Two of these carry the blade of a wooden toy bulldozer, one each side of the cab: 20,000 a year, ideally identical. Datum is the pivot axis, a 5.9 mm dowel that must turn with the arm.

Sideways there is 9.8 mm between cab and front wheel. The deck is 6 mm below the axis. With the blade down, the arm must stop against the chassis' upright front, 21 mm ahead and 18 to 26 mm below; from there a bevel rises to the deck's edge, 14 mm ahead. The arm then swings 176 degrees, over to the rear deck.

The blade's flat back is 30 mm from the axis, its top leaning 4 degrees rearward. Along it, the back runs from 6 mm above the axis to 33 below. The beech is 4.5 mm thick at 12.5 below, 6 at 2 below and 8 at 28 below, and is weak across its height. Each arm takes 45 N at the blade's lower edge, either way. Dark wood, please.

The blade's thin middle needs backing, so the arm turns down into a 33 mm leg glued along its back. The leg's rear is upright when the blade is down, and lands flat on the chassis.

It is mahogany, routed from 8 mm board with the grain along the arm. That leaves short grain in the leg. Where it is 10.2 mm deep, it would see 6 × 45 × 14 / (8 × 10.2²) = 4.5 MPa alone, about its limit; the glued blade shares this. A haunch widens the root to about 14 mm, and inside radii of 6 mm, or 4 mm at the top of the haunch, suit a cutter of 8 mm or less.

The tail is rounded at 5.5 mm about the 6 mm pivot hole, so it clears the deck by 0.5 mm throughout the swing, or about 0.2 mm once the dowel settles in the cab's bore. The inside radius at the top of the haunch is 4 mm, so that with the blade down it clears the deck's front edge as the tail clears the deck. At 6 mm it would pass that edge by only about 0.25 mm, less than the 0.3 mm that the dowel settles, and the arm could land there instead of on the chassis' front. Two 3 mm dowel holes enter the glue face at 2 and 28 mm below the axis, opposite thicker parts of the blade. They are 9 and 7.5 mm deep. Both arms are alike.

The part in FreeCAD (millimetres):

```python
"""Arm. Origin: the middle of the pivot hole; -y is ahead, z is up. Drawn with the glue face upright.
At rest, blade down, the arm is turned 4 degrees, front up: the underside is then level and the leg's back upright."""

import FreeCAD as App
import Part
from FreeCAD import Vector
from math import cos, radians, sin, tan

EASED_R = 0.5  # wheel rims, arms and chassis ends
DOWEL_HOLE = 6  # glued seat for 6 mm dowel rod
WHEEL_D = 24
CHASSIS_L = 64
DECK_Z = WHEEL_D + 1  # the folded blade lies on the deck, clear of the wheels
CAB_FRONT_Y = -17.5
PIVOT_AT = (6.5, 6)
ARM_H, ARM_T = 11, 8
ARM_KNEE = 23  # from the pivot to the 45 degree bevel
ARM_REACH = 30  # from the pivot to the blade's back
LEG_TOP, LEG_FOOT = 1.5, -31.5  # heights from the pivot: the arm turns down and backs the blade's waist
HAUNCH_W, HAUNCH_H = 5, 11  # widens the leg's root, where the grain runs across it
INSIDE_R, LEG_HEEL_R = 6, 3  # the arm's inside corners and the leg's free corner
HAUNCH_TOP_R = 4  # the inside corner at the haunch's top is tighter, to clear the deck's front edge
HEEL_DROP = 33  # from the pivot, along the blade's back
PEG_HOLE, PEG_L = 3, 12  # two dowels of 3 mm rod between each leg and the blade
PEGS = ((5, 5), (31, 3.5))  # height above the heel and depth in the blade
PEG_ROOM = 0.5  # for spare glue in the leg
REST_ANGLE = 4  # rise of the arms with the blade down, its heel just off the floor
PIVOT = (0, CAB_FRONT_Y + PIVOT_AT[0], DECK_Z + PIVOT_AT[1])
REST = radians(REST_ANGLE)
NOSE_REACH = PIVOT[1] + CHASSIS_L / 2  # from the pivot to the chassis' front, which is the legs' stop
LEG_HOLES = [(z - HEEL_DROP, PEG_L - depth + PEG_ROOM) for z, depth in PEGS]  # height from the pivot, depth

tail_r = ARM_H / 2
bevel_foot = (-ARM_KNEE - (tail_r - LEG_TOP), LEG_TOP)
leg_heel = (-NOSE_REACH / cos(REST) - LEG_FOOT * tan(REST), LEG_FOOT)
underside = ((-NOSE_REACH, -tail_r - HAUNCH_H), (HAUNCH_W - NOSE_REACH, -tail_r), (0, -tail_r))
*haunch, tail_bottom = [
    (y * cos(REST) - z * sin(REST), y * sin(REST) + z * cos(REST)) for y, z in underside
]


def corner_edge(shape, corner):
    """The edge across the arm's thickness at a corner (y, z) of its outline."""
    middle = Vector(0, *corner)
    return min(shape.Edges, key=lambda edge: edge.CenterOfMass.distanceToPoint(middle))


outline = [
    (0, tail_r),
    (-ARM_KNEE, tail_r),
    bevel_foot,
    (-ARM_REACH, LEG_TOP),
    (-ARM_REACH, LEG_FOOT),
    leg_heel,
    haunch[0],
    haunch[1],
    tail_bottom,
]
points = [Vector(-ARM_T / 2, y, z) for y, z in outline]
tail = Part.Arc(points[-1], Vector(-ARM_T / 2, tail_r, 0), points[0]).toShape()
profile = Part.Wire(Part.makePolygon(points).Edges + [tail])
arm = Part.Face(profile).extrude(Vector(ARM_T, 0, 0))

inside_corners = [corner_edge(arm, corner) for corner in (bevel_foot, haunch[0])]
arm = arm.makeFillet(INSIDE_R, inside_corners)
arm = arm.makeFillet(HAUNCH_TOP_R, [corner_edge(arm, haunch[1])])
arm = arm.makeFillet(LEG_HEEL_R, [corner_edge(arm, leg_heel)])

# the edges of the glue face stay sharp
eased = [
    edge
    for edge in arm.Edges
    if abs(edge.CenterOfMass.x) > ARM_T / 2 - 0.001 and edge.CenterOfMass.y > -ARM_REACH + 0.001
]
arm = arm.makeFillet(EASED_R, eased)

arm = arm.cut(Part.makeCylinder(DOWEL_HOLE / 2, ARM_T + 2, Vector(-ARM_T / 2 - 1, 0, 0), Vector(1, 0, 0)))
for z, depth in LEG_HOLES:
    arm = arm.cut(Part.makeCylinder(PEG_HOLE / 2, depth, Vector(0, -ARM_REACH, z), Vector(0, 1, 0)))

result = arm
Part.show(result)
```
